Six clips on each front wheel of a toy car keep its tyre from rolling off sideways. The wheel is a disc 3 mm thick and 43 mm in diameter, with six radial slots for 3 mm board that run from the rim in to a radius of 16 mm. The tyre is a silicone ring of 3.5 mm cord that lies on the rim and touches the table at a radius of 25 mm. Washers of 20 mm diameter lie against both faces of the disc. On one side, the hull comes within 6.5 mm of the disc's middle plane, end play included. The builder fits clips and tyre by hand without glue, and the tyre should in turn keep the clips in. We use 12,000 a year.

A clip pushed in from the rim can straddle the disc, slot into slot. It is laser-cut from 3 mm MDF and runs from a radius of 10.5 mm, just outside the washers, to 23.5 mm. Its own slot is 5.5 mm deep and meets the wheel's at 16 mm; a flared mouth and two crush ribs make it easy to start and firm once home.

The outer end has a notch 2.9 mm wide with its bottom level with the rim. The two horns beside it pinch the 3.5 mm cord by 0.6 mm. They end just beyond the cord's centre, so they hold it sideways, yet the tyre still stands 1.5 mm proud of them. Stretched across the notch, the tyre presses the clip inward.

At 11 mm wide, the clip reaches 5.5 mm from the disc's middle plane and passes the hull with 1 mm to spare.

CAD program (build123d, mm):

```python
"""Tyre clip. Straddles the front wheel, x along its radius; the two horns keep the tyre on the rim."""

from build123d import *

BOARD = 3  # set to each batch of board as measured: every slot follows it
PRESS = 0.05  # a slot's walls are this much closer than what is pressed into it
GRIP, RIB_R = 0.2, 2  # and its crush ribs this much: twice the laser's tolerance, without splitting the board
SLOT = BOARD - PRESS
RIB_PITCH = BOARD - GRIP + 2 * RIB_R
LEAD_IN = 0.5  # chamfer at the mouth of the slot
WHEEL_D = 50
TYRE_CORD = 3.5
RIM_D = WHEEL_D - 2 * TYRE_CORD  # stretches the tyre, sold with a bore of 41, by 5%
TYRE_PINCH = 0.6  # each clip's horns squeeze its cord by this much
CLIP_FROM, CLIP_TO, CLIP_W, CLIP_R = 10.5, 23.5, 11, 2.5
CLIP_LAP = 16  # radius at which the slots of clip and wheel meet


def open_slot(depth):
    """A slot for one board that runs along +x from an edge through the origin, with a flared mouth and two crush ribs."""
    half = SLOT / 2
    side = [(-LEAD_IN, half + 2 * LEAD_IN), (LEAD_IN, half), (depth, half)]
    with BuildSketch() as shape:
        Polygon(*[(x, -y) for x, y in side], *side[::-1], align=None)
        with Locations((depth / 2, 0)), GridLocations(0, RIB_PITCH, 1, 2):
            Circle(RIB_R, mode=Mode.SUBTRACT)
    return shape.sketch


slot = open_slot(CLIP_LAP - CLIP_FROM)
with BuildPart() as clip:
    with BuildSketch():
        with Locations((CLIP_FROM, 0)):
            RectangleRounded(CLIP_TO - CLIP_FROM, CLIP_W, CLIP_R, align=(Align.MIN, Align.CENTER))
            add(slot, mode=Mode.SUBTRACT)
        with Locations((WHEEL_D / 2, 0)):
            SlotOverall(WHEEL_D - RIM_D, TYRE_CORD - TYRE_PINCH, mode=Mode.SUBTRACT)
    extrude(amount=BOARD / 2, both=True)

result = clip.part
```
